A server's fan wall has a window through which the front leads pass. Left open, it lets the fans' air run back to the front. Close it round the leads. Millimetres from the window's middle, seen from behind the wall.
- Window: 90 wide, 28 high, corners rounded by 6, bare cut edges.
- Flat wall round it: 52 to the left, 70 to the right, 19 up and down, on the rear face, where the air pressure is higher by up to 80 Pa.
- Leads, all at mid-height, within a band from 26.5 on the 70 side to 19.5 on the 52 side: two of 4.2 diameter, two of 2.4, eight of 1.2.
- Their plugs are already fitted and are fed through; the largest is 30 x 9.
- Leads must not touch the cut edges.
- 3,000 a year.

Soft foam can open for a plug and close again round the leads, which a rigid cover cannot. The part is a flat pad, 4 thick, self-adhesive on one face and cut on a steel-rule die.

It goes on the wall's rear face, where the air pressure pushes it against the sheet. At 98 x 36 it overlaps the window by 4 all round for the adhesive, and it stays 1 inside the flat wall above and below.

A single plain slit, 48 long with no width cut out, lies at mid-height. It is set 3 off the middle, towards the side where the leads reach further, and so spans the whole band. Its edge measures 96 round and the largest plug 78, so the slit opens to pass the plug without tearing.

The foam holds the leads near mid-height, away from the window's cut edges. It closes between them and leaves only small gaps beside them. A slot 4.4 wide, to fit the 4.2 leads, would not close round the thinner ones: all twelve would fill only about 46 of its 207 mm², and some 160 mm², 6% of the window, would stay open to the backflow. The model below draws the slit 0.1 wide, only so that it shows.

The part in FreeCAD (millimetres):

```python
"""Wide grommet, about the window's middle. Its adhesive face is at z = 4, so it is drawn as seen from the front of the wall: -x is the 70 side."""

import FreeCAD as App
import Part
from FreeCAD import Vector

CABLE_WINDOWS = [(-197, 14), (158, 90)]
CABLE_H = 28
GROMMET_T, GROMMET_LIP = 4, 4  # foam behind each window stops the backflow and keeps the leads off the cut edges
GROMMET_SLITS, GROMMET_SLIT_H = [(0, 10), (-3, 48)], 0.1  # off the window's middle, length; a plain cut that opens to pass the plugs, drawn 0.1 wide only to show
n = 1

(_, width), (x, length) = CABLE_WINDOWS[n], GROMMET_SLITS[n]
grommet_w, grommet_h = width + 2 * GROMMET_LIP, CABLE_H + 2 * GROMMET_LIP
grommet = Part.makeBox(grommet_w, grommet_h, GROMMET_T, Vector(-grommet_w / 2, -grommet_h / 2, 0))
upright = [e for e in grommet.Edges if abs(e.tangentAt(e.FirstParameter).z) > 0.99]
grommet = grommet.makeFillet(GROMMET_LIP, upright)
slit = Part.makeBox(length, GROMMET_SLIT_H, GROMMET_T, Vector(x - length / 2, -GROMMET_SLIT_H / 2, 0))

result = grommet.cut(slit)
Part.show(result)
```
